Wanted: the swinging contact arm of a 63 A circuit breaker that breaks 4,500 A. Measure out from its pivot toward the fixed contact, and up, with the contacts just touching.

- **Pivot:** 4.0 mm sleeve, between faces 2.0 apart.
- **Fixed tip:** 4 mm long, 5 wide, centred 24.8 out, face 1.7 below. Contact force 8.6 N.
- **Contact spring:** 2.8 mm bore, 8.5 out. It pushes down with 25 N at 2.2 above.
- **Carrier ledge:** 2.2 below, from 11.3 to 14 out; the arm rests on it when open.
- **Guide slot:** 2.3 wide, 20 to 21 out.
- **Opening:** 13.6° upward. The arc must then pass to an upright runner whose face is 30.6 out.
- **Braid:** 6 mm², its end pressed to 4 x 1.6 and lapped 4 mm. It arrives above the pivot from the cover's side; another spring fills the opposite side.

We need 2,000,000 a year.

The arm carries 63 A and a spring load through a space 2 mm wide, so it is a flat copper stamping, 1.8 mm thick, standing on edge.

- **Section:** between eye and contact the arm is at least 4.0 mm high, and the braid's lug is 4 mm wide. Both give 7.2 mm², or 63 / 7.2 = 8.8 A/mm².
- **Neck:** the eye is narrower. Between the sleeve's hole and the corner of lug and arm 2.18 mm are left, or 3.9 mm², and the current's short way leads through them. If all of it goes there, it is 63 / 3.9 = 16 A/mm². Over 4 mm of warm copper that makes 63² x 0.022 x 0.004 / 3.9 = 0.09 W, which the wider copper on both sides leads off.
- **Bending:** it is greatest at the spring, 8.6 x (24.8 - 8.5) = 140 N mm. There the arm is 4.4 mm high, and 140 / 5.8 = 24 MPa leaves it straight.
- **Spring peg:** 2 mm wide and 1.4 high, it stands up into the spring's bore and keeps the spring in place.
- **Contact foot:** a rounded bulge on the lower edge, so that the arm meets the tip at a defined place.
- **Nose:** it runs 4.7 mm beyond the contact point. With the arm open it stands 2.2 mm from the runner, a short jump for the arc.
- **Lug:** bent 30° toward the cover, it meets the braid and keeps clear of the spring on the other side.

The surface is silvered against oxide.

CAD program (CadQuery, mm):

```python
"""Moving contact.

The origin is the pivot, in the middle of the thickness. The fixed contact lies toward -X, up is +Y, and the cover is toward +Z.
"""

import cadquery as cq
from math import cos, radians, sin, tan


def polar(radius, angle, about=(0, 0)):
    return about[0] + radius * cos(radians(angle)), about[1] + radius * sin(radians(angle))


SLEEVE_D = 4
CONTACT_T = 1.8
CONTACT_EDGE = 2.2
SPRING_X = -8.5
CONTACT_EYE, CONTACT_HOLE = 3.6, SLEEVE_D + 0.15
CONTACT = [(-4.6, CONTACT_EDGE, 1), (SPRING_X + 1, CONTACT_EDGE), (SPRING_X + 1, 3.6, 0.6), (SPRING_X - 1, 3.6, 0.6), (SPRING_X - 1, CONTACT_EDGE),
           (-12.5, CONTACT_EDGE, 1), (-15, 3.9, 2), (-20, 3.9, 5), (-28.8, 2.8, 0.9), (-29.8, 1.2, 0.9), (-26, -1.7, 2.5), (-24, -1.7, 2),
           (-22.2, -0.4, 2), (-17, -0.4, 2), (-14, -CONTACT_EDGE, 2), (-4.6, -CONTACT_EDGE, 1), (-2.2, -CONTACT_EYE, 2), (CONTACT_EYE, -CONTACT_EYE, 3.5), (CONTACT_EYE, 1.5, 3.5)]
LUG_X, LUG_W, LUG_BEND, LUG_ANGLE, LUG_L, LUG_R, LUG_CORNER = -0.2, 4, 6.35, 30, 6.7, 1.5, 1.2
LUG = [(0, 0), (LUG_BEND, 0), polar(LUG_L, LUG_ANGLE, (LUG_BEND, 0))]


def plate(points, thickness):
    """A flat plate through corners (x, y) or (x, y, radius), centred on XY."""
    body = cq.Workplane("XY").polyline([p[:2] for p in points]).close().extrude(thickness / 2, both=True)
    for x, y, radius in (p for p in points if len(p) == 3):
        body = body.edges(cq.selectors.NearestToPointSelector((x, y, 0))).fillet(radius)
    return body


def contact_corners(lug, *radius):
    """The moving contact in the flat, with its lug so long."""
    left, right = LUG_X - LUG_W / 2, LUG_X + LUG_W / 2
    return [*CONTACT, (right, 3.3, 1), (right, lug, *radius), (left, lug, *radius), (left, CONTACT_EYE, 1)]


# Lug: strip of one width, bent along its middle line
half = CONTACT_T / 2
middle_r = LUG_R + half
outer_r = LUG_R + CONTACT_T
bend = (LUG_BEND - middle_r * tan(radians(LUG_ANGLE / 2)), middle_r)

lug = (
    cq.Workplane("YZ", origin=(LUG_X, 0, 0))
    .moveTo(0, -half)
    .lineTo(bend[0], -half)
    .threePointArc(polar(outer_r, LUG_ANGLE / 2 - 90, bend), polar(outer_r, LUG_ANGLE - 90, bend))
    .lineTo(*polar(half, LUG_ANGLE - 90, LUG[-1]))
    .lineTo(*polar(half, LUG_ANGLE + 90, LUG[-1]))
    .lineTo(*polar(LUG_R, LUG_ANGLE - 90, bend))
    .threePointArc(polar(LUG_R, LUG_ANGLE / 2 - 90, bend), (bend[0], half))
    .lineTo(0, half)
    .close()
    .extrude(LUG_W / 2, both=True)
    .faces(">Y")
    .edges("not |X")
    .fillet(LUG_CORNER)
)

contact = (
    plate(contact_corners(LUG_BEND - LUG_R), CONTACT_T)
    .union(lug)
    .cut(cq.Workplane("XY").circle(CONTACT_HOLE / 2).extrude(CONTACT_T, both=True))
)

result = contact
```
